- Purpose: hang a safety laser scanner under a robot's top plate so that its head looks out above the plate.
- Scanner: 80 × 80 × 95 mm, 0.7 kg, four M4 threads in its base on a 60 × 60 mm pattern. It scans 89 mm above its base.
- The scan plane must lie 33 mm above the underside of the 3 mm plate.
- Plate: opening 84 mm wide for the scanner; flat metal beside it from 42 mm outward.
- Room: at most 73 mm to each side of the scanner's centre.
- One of the two positions is served from the back, so scanner and holder must come out together.
- Hard braking, 7 m/s², must not tilt the scan.
- Each robot has two: 400 a year.

The scan plane fixes the depth: 89 − 33 = 56 mm from the plate's underside to the scanner's base. A hat section reaches down that far and keeps every screw accessible from below. Laser-cut and bent 2 mm 5052-H32 makes it without a die of its own.

The floor carries the 60 × 60 mm pattern. The walls stand 88 mm apart inside, 4 mm clear of the scanner each side. The lips run out to 68 mm, inside the 73 allowed, with screws at ±58 and ±26 mm, where the plate is solid.

Walls and floor are 80 mm long, as long as the scanner. Braking puts only 0.7 × 7 = 5 N on them, which moves walls this wide by less than a hundredth of a millimetre.

The scanner is screwed in first. Four lip screws then release both as a unit. The outer bends are made first.

The part in FreeCAD (millimetres):

```python
"""Scanner cradle. The scanner stands on z = 0, the top of the floor, centred on the origin; the plate's underside lies at z = 56.
TOP_Z (that underside) and SCANNER_Z (the scanner's base) are heights in the robot, from the ground."""

import math
import FreeCAD as App
import Part
from FreeCAD import Vector

TOP_Z = 198
SCANNER_Z = 142
SCANNER_W = 80
SCANNER_BOLTS = 60
CRADLE_T, CRADLE_W, CRADLE_SCREW_X, CRADLE_SCREW_Y = 2, 90, 58, 26
CLEAR = {3: 3.4, 4: 4.5, 5: 5.5, 6: 6.6, 8: 9, 10: 10.5}


def four(x, y, about=(0, 0)):
    return [(about[0] + i * x, about[1] + j * y) for i in (-1, 1) for j in (-1, 1)]


def pattern(sizes, about=(0, 0)):
    return four(sizes[0] / 2, sizes[1] / 2, about)


def folded(corners, thick, radius=None):
    """The section of a bent strip, from the corners of its middle line."""
    radius = radius or thick
    points = [Vector(x, 0, z) for x, z in corners]
    ways = [(b - a).normalize() for a, b in zip(points, points[1:])]
    lefts = [Vector(-way.z, 0, way.x) for way in ways]
    sides = []
    for side in (-thick / 2, thick / 2):
        edges = []
        start = points[0] + lefts[0] * side
        for point, a, b in zip(points[1:], lefts, lefts[1:]):
            # both arcs of a bend share a centre on its inward side
            inward = math.copysign(radius + thick / 2, a.x * b.z - a.z * b.x)
            centre = point + (a + b) * (inward / (1 + a.dot(b)))
            reach = side - inward
            first, last = centre + a * reach, centre + b * reach
            middle = centre + (a + b).normalize() * reach
            edges.append(Part.LineSegment(start, first).toShape())
            edges.append(Part.Arc(first, middle, last).toShape())
            start = last
        edges.append(Part.LineSegment(start, points[-1] + lefts[-1] * side).toShape())
        sides.append(edges)
    head, tail = [
        Part.LineSegment(point - left * (thick / 2), point + left * (thick / 2)).toShape()
        for point, left in ((points[0], lefts[0]), (points[-1], lefts[-1]))
    ]
    return Part.Face(Part.Wire(sides[0] + [tail] + sides[1][::-1] + [head]))


x, z = (CRADLE_W - CRADLE_T) / 2 + 1, TOP_Z - SCANNER_Z - CRADLE_T / 2
line = [(-CRADLE_SCREW_X - 10, z), (-x, z), (-x, -CRADLE_T / 2), (x, -CRADLE_T / 2), (x, z), (CRADLE_SCREW_X + 10, z)]
section = folded(line, CRADLE_T).translated(Vector(0, -SCANNER_W / 2, 0))
cradle = section.extrude(Vector(0, SCANNER_W, 0))

holes = [
    Part.makeCylinder(CLEAR[4] / 2, TOP_Z - SCANNER_Z + CRADLE_T + 2, Vector(hx, hy, -CRADLE_T - 1))
    for hx, hy in pattern((SCANNER_BOLTS, SCANNER_BOLTS)) + four(CRADLE_SCREW_X, CRADLE_SCREW_Y)
]

result = cradle.cut(holes)
Part.show(result)
```
